A bare grounding bar has to be held off its wall bracket and kept electrically apart from it. This part is the post between them. Datum: the post's axis and its two end faces.

- Each end holds a brass threaded insert, flush and on the axis: 14 mm shank, 21 mm long, with a 17.5 × 4 mm flange at the buried end. Keep at least 8 mm of solid insulation between the two.
- Bar and bracket bolt flat onto the ends, 40 to 65 mm apart. Bolts are tightened to 20 N·m, and the post must be held by spanner meanwhile.
- Behind the bar, 1/4 in lug bolts stand 20.6 mm from the axis. Their nuts (12.8 mm over corners) reach 7.2 mm down and the bolt tips 12.7 mm.
- Side load 410 N, acting 6.4 mm beyond the bar end.
- 600 V class, V-0, dry indoor air.
- 20,000 a year from one mould; two are used per bar.

Two 21 mm inserts and 8 mm between them need 50 mm, so the post is 50.8 mm high and keeps 8.8 mm of solid resin. It is moulded round the inserts in V-0 glass-filled polyester BMC, which resists tracking and stays rigid.

A 19 mm octagonal band, 50.8 mm across flats, takes the spanner, buries both insert flanges and lengthens the surface path to about 64 mm. The ends are only 26 mm across, so the lug nuts clear them. The band starts at least 15.4 mm from either end, beyond the bolt tips, so the post fits either way up.

At the far end the side load gives 23 N·m, or 15 MPa in the resin round the insert. Blends of 9.5 mm carry the posts into the band without a notch. The mould parts at the band's one sharp rim, with 1° of draft on the flats above it.

The resin is brittle and shrinks onto the brass as it cures, so samples must be heat cycled and pulled before release.

CAD program (CadQuery, mm):

```python
"""Insulator. Its origin is on the axis, midway between the two end faces."""

from math import radians, tan
import cadquery as cq

INCH = 25.4
INSULATOR_H, BAND_AF = 2 * INCH, 2 * INCH
BAND_Z, BAND_H, BAND_DRAFT, BAND_CORNER_R = -9, 19, 1, 1.5  # the mould parts at the band's sharp rim, at BAND_Z
RIM_D, RIM_BEVEL = 49, 35
POST_ROOT_D, POST_BLEND_R = 28, 9.5
POST_END_D, POST_EDGE_R = 26, 1  # leaves room for the nuts and lock washers of the outer lugs
INSERT_D, INSERT_L = 14, 21
FLANGE_D, FLANGE_H, FLANGE_CHAMFER = 11 / 16 * INCH, 4, 0.4
END_Z = INSULATOR_H / 2


def insert_body():
    """The insert's outside, mouth on z = 0."""
    flange = (
        cq.Workplane("XY", origin=(0, 0, INSERT_L - FLANGE_H))
        .circle(FLANGE_D / 2)
        .extrude(FLANGE_H)
        .edges("%CIRCLE")
        .chamfer(FLANGE_CHAMFER)
    )
    return flange.union(cq.Workplane("XY").circle(INSERT_D / 2).extrude(INSERT_L))


def rim_bevel(diameter, z, angle):
    """The cone that takes the corners off a polygon, outward from a circle on its top face."""
    radius = diameter / 2
    return (
        cq.Workplane("XZ")
        .polyline([(radius, z), (diameter, z - radius * tan(radians(angle))), (diameter, z)])
        .close()
        .revolve(360, (0, 0, 0), (0, 1, 0))
    )


def octagonal_band():
    """The band with its drafted flats, each opposite pair cut from one wedge."""
    bottom = BAND_AF / 2
    top = bottom - BAND_H * tan(radians(BAND_DRAFT))
    band_top = BAND_Z + BAND_H
    wedge = (
        cq.Workplane("XZ")
        .polyline([(-bottom, BAND_Z), (bottom, BAND_Z), (top, band_top), (-top, band_top)])
        .close()
        .extrude(BAND_AF, both=True)
    )
    band = wedge
    for angle in (45, 90, 135):
        band = band.intersect(wedge.rotate((0, 0, 0), (0, 0, 1), angle))
    return band


def insulator_body():
    """The insulator's outside."""
    band_top = BAND_Z + BAND_H
    band = (
        octagonal_band()
        .edges("not #Z")
        .fillet(BAND_CORNER_R)
        .cut(rim_bevel(RIM_D, band_top, RIM_BEVEL))
    )
    posts = (
        cq.Workplane("XZ")
        .polyline([
            (0, -END_Z),
            (POST_END_D / 2, -END_Z),
            (POST_ROOT_D / 2, BAND_Z),
            (POST_ROOT_D / 2, band_top),
            (POST_END_D / 2, END_Z),
            (0, END_Z),
        ])
        .close()
        .revolve(360, (0, 0, 0), (0, 1, 0))
    )
    body = band.union(posts)
    for diameter, radius in (POST_ROOT_D, POST_BLEND_R), (POST_END_D, POST_EDGE_R):
        circles = body.edges("%CIRCLE")
        body = circles.filter(lambda edge: abs(2 * edge.radius() - diameter) < 0.01).fillet(radius)
    return body


lower_insert = insert_body().translate((0, 0, -END_Z))
result = insulator_body().cut(lower_insert).cut(lower_insert.mirror("XY"))
```
